Each fingertip of a robot's light gripper hangs on two 3 mm pins and stays parallel to its partner while the finger swings through 25 degrees. With the first pin as datum and x toward the tip, a pair of cranks with 4 mm eye radius holds it there, their inner faces 10 mm apart; the second pin lies at x = 16 mm and 9 mm toward the partner, between links 25.2 mm apart. Rubber pads of 51 × 24 mm, 2.5 mm high, go on the inner and the outer face and end at x = 76 mm, and the inner pads must meet 15.5 mm from the first pin. Up to 95 N press on a pad, outdoors; 120 a year.

The inner pad's height puts the blade's inner face 13 mm from the first pin. The blade is 7 mm thick and 24.6 mm wide, which carries the pads and leaves 0.3 mm to each link. With 95 N at the pad's end it sees 95 × 52 / 201 = 25 MPa at its root, so stiffness and knocks decide, not strength.

At the first pin the full width would hit the cranks. There I cut it down to a tongue 9.6 mm thick, and the relief reaches 5.5 mm past the pin, so the 4 mm crank eyes can turn.

Between tongue and blade a pocket of 16 × 14 mm takes out metal that carries little and leaves 1.5 mm over the second pin. The pin holes are 3.03 mm, a running fit. The jaw is milled from 7075 from both faces and the back, and it fits either finger turned over.

The model, in OpenSCAD:

```openscad
// Small jaw.

$fn = 96;

FINGER_PLAY = 0.3;
offset_xy = [16, -9];
wheel = 5;
crank = 3;
plate = 4;
pin = 3;
r = 4;  // eye
start = 24;  // blade
end = 78;
thick = 7;
eps = 0.01;

// Height above the gripper's middle plane: outside of the palm's plates
high = wheel + crank + FINGER_PLAY + plate;

ox = offset_xy[0];
oy = offset_xy[1];
inner = oy - r;

function unit(v) = v / norm(v);

// Points of an arc of radius r that rounds corner p between its neighbours a and b
function rounded(a, p, b, r) =
    let (
        u = unit(a - p),
        v = unit(b - p),
        half = acos(u * v) / 2,
        centre = p + unit(u + v) * r / sin(half),
        from = p + u * r / tan(half) - centre,
        turn = (u[0] * v[1] - u[1] * v[0] < 0 ? 1 : -1) * (180 - 2 * half),
        first = atan2(from[1], from[0]),
        steps = ceil($fn * abs(turn) / 360)
    )
    [for (i = [0:steps]) centre + r * [cos(first + turn * i / steps), sin(first + turn * i / steps)]];

// A face through corners [x, y, radius]
module outline(corners) {
    n = len(corners);
    spots = [for (c = corners) [c[0], c[1]]];
    polygon([
        for (k = [0:n - 1])
            each rounded(spots[(k + n - 1) % n], spots[k], spots[(k + 1) % n], corners[k][2])
    ]);
}

module oblong(x0, x1, y0, y1, r) {
    outline([[x0, y0, r], [x1, y0, r], [x1, y1, r], [x0, y1, r]]);
}

module blank() {
    translate([0, 0, -high])
        linear_extrude(2 * high)
            outline([
                [-r, r, r - 1],
                [-r, -r / 2, r / 2],
                [ox - r / 2, inner, r / 2],
                [end, inner, 1],
                [end, inner + thick, 2],
                [start, inner + thick, 5.5],
                [ox / 2, r, r]
            ]);
}

module relief() {
    rotate([0, 0, atan2(oy, ox)])
        translate([-30, -30, wheel - 0.2])
            cube([30 + r + 1.5, 60, high - wheel + 0.2 + eps]);
}

module slot() {
    floor_y = oy + pin / 2 + 1.5;
    translate([0, r + eps, 0])
        rotate([90, 0, 0])
            linear_extrude(r + eps - floor_y)
                oblong(r + 3, start - 1, -high / 2 - 1, high / 2 + 1, 3.5);
}

difference() {
    blank();
    relief();
    mirror([0, 0, 1]) relief();
    slot();
    for (p = [[0, 0], offset_xy])
        translate([p[0], p[1], -high - eps])
            cylinder(d = pin + 0.03, h = 2 * (high + eps));
}
```
